On a bench screwdriving arm, a carriage slides up and down a vertical post. The user needs an upper stop that can be moved by hand.

- Post: hardened and ground, 25 mm h6. It must not be scored.
- Carriage: its top face is 42 mm wide and runs from 25 mm in front of the post's axis to 26 mm behind. A 35 mm hole surrounds the post, so the stop has to meet the metal outside it.
- Upward push: up to 260 N, when the bit of the screwdriver on the carriage pushes off from the work.
- Hand lever, bought: hub 11 mm across, M5 stud 28 mm long, worked from the right.
- A 2 mm rope hangs 40 mm in front of the axis and 12.5 mm to the left. Stay clear of it.
- Dry workshop, 200 a year.

The stop must hold 260 N anywhere on a smooth post, so it clamps by friction. It is milled from 6061 plate, which is softer than the post, with a 25 mm bore and a 1.2 mm slit through the front.

A plain 36 mm ring would overlap the carriage's 35 mm hole by only 0.5 mm all round. The clamping lug therefore doubles as the striking face. It is 32 mm wide and reaches 29 mm forward, so it covers the carriage's front wall from 17.5 to 25 mm. It still ends 10 mm short of the rope.

The screw sits 21 mm from the axis. The right half has a 5.5 mm clearance hole and the left half the M5 thread, where the stud finds 28 − 16 − 0.6 = 11.4 mm. With 2 kN in the screw, pressing both halves at a friction of 0.1, it holds 400 N. The collar is 14 mm high, with 6 mm fillets where lug meets ring.

CAD program (build123d, mm):

```python
"""Collar."""

from build123d import *

CLEAR = {2: 2.4, 2.5: 2.9, 3: 3.4, 4: 4.3, 5: 5.5, 6: 6.6}  # ISO 273
SLIT = 1.2
COLUMN_D = 25
COLLAR_H = 14
COLLAR_D = 36
COLLAR_LUG_W = 32
COLLAR_LUG_Y = -29
COLLAR_SCREW_Y = -21
X = Vector(1, 0, 0)
Z = Vector(0, 0, 1)
UP = (Align.CENTER, Align.CENTER, Align.MIN)


def facing(place, way):
    """A place whose z points the given way."""
    return Location(Plane(Vector(place), z_dir=way))


def oblong(plane, u, v, corner=0):
    """A rectangle from u[0] to u[1] and v[0] to v[1] on a plane."""
    with BuildSketch(plane) as sketch:
        with Locations((sum(u) / 2, sum(v) / 2)):
            Rectangle(abs(u[1] - u[0]), abs(v[1] - v[0]))
        if corner:
            fillet(sketch.vertices(), corner)
    return sketch.sketch


def across(width):
    return -width / 2, width / 2


def drill(places, way, diameter, depth):
    with Locations(*[facing(place, way) for place in places]):
        Cylinder(diameter / 2, depth, align=UP, mode=Mode.SUBTRACT)


def collar_outline():
    with BuildSketch() as sketch:
        Circle(COLLAR_D / 2)
        add(oblong(Plane.XY, across(COLLAR_LUG_W), (COLLAR_LUG_Y, 0)))
        fillet(sketch.vertices().group_by(Axis.Y)[1], 6)
        fillet(sketch.vertices().group_by(Axis.Y)[0], 1)
    return sketch.sketch


with BuildPart() as collar:
    extrude(collar_outline(), COLLAR_H)
    drill([(0, 0, 0)], Z, COLUMN_D, COLLAR_H)
    drill([(0, COLLAR_SCREW_Y, COLLAR_H / 2)], X, CLEAR[5], COLLAR_LUG_W / 2)
    drill([(0, COLLAR_SCREW_Y, COLLAR_H / 2)], -X, 5, COLLAR_LUG_W / 2)
    extrude(oblong(Plane.XY, across(SLIT), (COLLAR_LUG_Y, 0)), COLLAR_H, mode=Mode.SUBTRACT)

result = collar.part
```
